Design the fixed nose that limits the shoulder swing of an industrial arm. It sits in one cheek of a cast aluminium column and reaches into a groove in the arm's hub.

Distances are from the cheek's outer face inward, and radii from the shoulder axis.

- Cheek 0 to 22 mm; hub face at 24 mm; groove floor at 34 mm.
- Groove 12 mm wide on a 78 mm radius, with a flat-ended buffer 9 mm wide at each end.
- The cheek's opening may be cut to suit, between radii of 72 and 104 mm and within 13 mm of the centre line.
- A reducer flange, 164 mm across, is later screwed onto the outer face.
- The hub is already in place when the part goes in, so it enters from outside. No screws can be reached afterwards.
- Load along the groove, both ways: 7.9 kN often, 13 kN when a buffer crushes.
- 1,500 a year.

Since it enters from outside and a flange then covers part of the spot, the block needs no screws. An 8 mm thick head, 29 x 22 mm, rests on a step in the cheek, and the reducer flange laps 9 mm over it and shuts it in.

Below the head the shank is 24 x 22 mm, to spread the load into soft aluminium. At 7.9 kN the edge pressure there is about 140 MPa. At 13 kN it reaches about 230, so the window may bed in a little after a crash.

The nose is 10 mm wide, 1 mm clear of each groove wall on the centre line and 0.75 mm at its outer corners, where the groove curves in, and 13 mm deep in the direction of the load. With a 6.7 mm lever its root sees 13,000 x 6.7 / (10 x 13² / 6) = 309 MPa. Tempered 42CrMo4, with 900 MPa yield, has ample reserve.

The blank is sawn from flat bar. Shank and nose are milled from one end, with 2 mm root radii, and the head from the other. Its 4.5 mm corners let a cutter make the matching window.

CAD program (build123d, mm):

```python
"""A2 stop block. z = 0 is its head's top, and x runs outward from the middle of its nose."""

import math
from collections import namedtuple
from build123d import *

TOP, UNDER = Plane.XY, Plane((0, 0, 0), (1, 0, 0), (0, 0, -1))


def polar(r, angle):
    return r * math.cos(math.radians(angle)), r * math.sin(math.radians(angle))


LEAD = 0.5  # lead-in chamfer
ROOT = 2  # radius at the root of a loaded lug
HTD_FLARE = 7  # degrees, each flank of a groove
Stop = namedtuple("Stop", "radius width depth neck thick reach overrun")
STOPS = {"A2": Stop(78, 12, 10, 9, 10, 15, 0.5), "A5": Stop(34, 7, 5.5, 4, 5, 18, 1.5)}
STOP_AIR = 0.5
A2_NOSE, A2_SHANK, A2_HEAD, A2_HEAD_T, A2_CORNER = (10, 13), (24, 22), (29, 22), 8, 4.5  # the block in the cheek, along the radius and across; the reducer's flange laps over part of its head
COLUMN_GAP = 54
COLUMN_FAR = 76
HUB_HALF = 52


def block(x0, x1, y0, y1, z0, z1):
    return Solid.make_box(x1 - x0, y1 - y0, z1 - z0, Plane((x0, y0, z0)))


def slab(side, size, corner, z0, z1, at=(0, 0)):
    """A rounded rectangle on a side plane, from z0 to z1."""
    with BuildPart() as part:
        with BuildSketch(side.offset(z0)):
            with Locations(at):
                RectangleRounded(*size, corner)
        extrude(amount=z1 - z0)
    return part.part.solid()


def turned(profile):
    """The solid of a closed profile of (radius, z)."""
    return Solid.revolve(Face(Wire.make_polygon([(r, 0, z) for r, z in profile])), 360, Axis.Z)


Feature = namedtuple("Feature", "kind name side size points top floor more")


def pocket(name, side, size, corner, top, floor, at=(0, 0), blend=0):
    """blend: the radius between its walls and its floor."""
    return Feature("pocket", name, side, size, [at], top, floor, {"corner": corner, "blend": blend})


def island(name, side, size, corner, top, floor, at, stock):
    """A rounded rectangle that is left standing; stock: how far the metal reaches beyond it."""
    return Feature("island", name, side, size, [at], top, floor, {"corner": corner, "stock": stock})


def pilot_floor(feature):
    """Where the drill's full diameter ends under a blind thread or reamed hole."""
    if feature.more["through"] or feature.kind == "drill":
        return feature.floor
    return feature.floor - (2 * feature.more["pitch"] if feature.kind == "tap" else 1)


def pilot_size(feature):
    return feature.size - {"drill": 0, "ream": 0.2, "tap": feature.more.get("pitch")}[feature.kind]


def belt_groove(outside, size):
    """One flank of the groove at 180 degrees on a pulley of this radius: the root's centre, both ends of the straight, the tip's centre, and where the tip meets the rim."""
    r, depth, tip = size
    root, along, across = Vector(depth - r - outside, 0), Vector(polar(1, 180 - HTD_FLARE)), Vector(polar(1, 90 - HTD_FLARE))
    beside = root + across * (r + tip)
    centre = beside + along * (math.sqrt((outside - tip) ** 2 - beside.dot(across) ** 2) - beside.dot(along))
    return root, root + across * r, centre - across * tip, centre, centre.normalized() * outside


def cutter(feature):
    """What a feature takes away, about the origin."""
    kind, _, _, size, _, top, floor, more = feature
    if kind == "face":
        return block(-size[0] / 2, size[0] / 2, -size[1] / 2, size[1] / 2, floor, top)
    if kind == "pocket":
        room = slab(TOP, size, more["corner"], floor, top)
        return room.fillet(more["blend"], room.faces().sort_by(Axis.Z)[0].edges()) if more["blend"] else room
    if kind == "island":
        return slab(TOP, [side + 2 * more["stock"] for side in size], 1, floor, top) - slab(TOP, size, more["corner"], floor, top)
    if kind == "groove":
        first, last = more["angles"]
        with BuildPart() as track:
            with BuildSketch(TOP.offset(floor)):
                if last - first < 360:
                    SlotArc(Edge.make_three_point_arc(*(polar(more["radius"], a) for a in (first, (first + last) / 2, last))), size)
                else:
                    Circle(more["radius"] + size / 2)
                    Circle(more["radius"] - size / 2, mode=Mode.SUBTRACT)
            extrude(amount=top - floor)
        return track.part.solid()
    if kind == "teeth":
        root, low, high, tip, land = belt_groove(more["radius"], size)
        with BuildSketch(mode=Mode.PRIVATE) as gap:
            with BuildLine():
                Line(low, high)
                RadiusArc(high, land, size[2])
                Line(land, land - Vector(1, 0))
                mirror(about=Plane.XZ)
                Line((land.X - 1, land.Y), (land.X - 1, -land.Y))
                ThreePointArc(low, root + Vector(size[0], 0), (low.X, -low.Y))
            make_face()
        with BuildPart() as grooves:
            with BuildSketch(TOP.offset(floor)):
                with PolarLocations(0, more["count"]):
                    add(gap.sketch)
            extrude(amount=top - floor)
        return grooves.part
    if kind == "vee":
        deep = top - floor
        with BuildPart() as vee:
            with BuildSketch(Plane.YZ):
                Polygon((0, floor), (deep, top), (-deep, top), align=None)
            extrude(amount=size / 2, both=True)
            with PolarLocations(size / 2, 2):
                add(Solid.revolve(Face(Wire.make_polygon([(0, 0, floor), (0, -deep, top), (0, 0, top)])), 180, Axis.Z))
        return vee.part.solid().rotate(Axis.Z, more["angle"])
    r = size / 2
    mouth = [(r, top - LEAD), (r + LEAD, top)] if more.get("fit") or kind == "ream" else [(r, top)]
    if kind in ("bore", "disc") or pilot_floor(feature) == floor:
        return turned([(0, floor), (r, floor), *mouth, (0, top)])
    core, deep = pilot_size(feature) / 2, pilot_floor(feature)
    return turned([(0, deep), (core, deep), (core, floor), (r, floor), *mouth, (0, top)])


def machine(features):
    """Cuts the features from the part that is being built."""
    for feature in features:
        shape = cutter(feature)
        add([feature.side.location * Pos(u, v) * shape for u, v in feature.points], mode=Mode.SUBTRACT, clean=False)


A2_BLOCK_L = COLUMN_FAR - HUB_HALF + STOPS["A2"].depth - STOP_AIR
A2_BLOCK_FEATURES = [island("head", TOP, A2_HEAD, A2_CORNER, 0, -A2_HEAD_T, ((A2_HEAD[0] - A2_NOSE[0]) / 2, 0), 4),
                     island("shank", UNDER, A2_SHANK, A2_CORNER, A2_BLOCK_L, A2_HEAD_T, ((A2_SHANK[0] - A2_NOSE[0]) / 2, 0), 8),
                     *[pocket("nose", UNDER, size, 7, A2_BLOCK_L, COLUMN_FAR - COLUMN_GAP, at, ROOT)
                       for size, at in (((22, 34), (A2_NOSE[0] / 2 + 11, 0)), *(((30, 16), (0, way * (A2_NOSE[1] / 2 + 8))) for way in (-1, 1)))]]

with BuildPart() as stop:
    with BuildSketch():
        with Locations(((A2_HEAD[0] - A2_NOSE[0]) / 2, 0)):
            Rectangle(A2_HEAD[0] + 3, A2_HEAD[1] + 3)
    extrude(amount=-A2_BLOCK_L)
    machine(A2_BLOCK_FEATURES)

result = stop.part
```
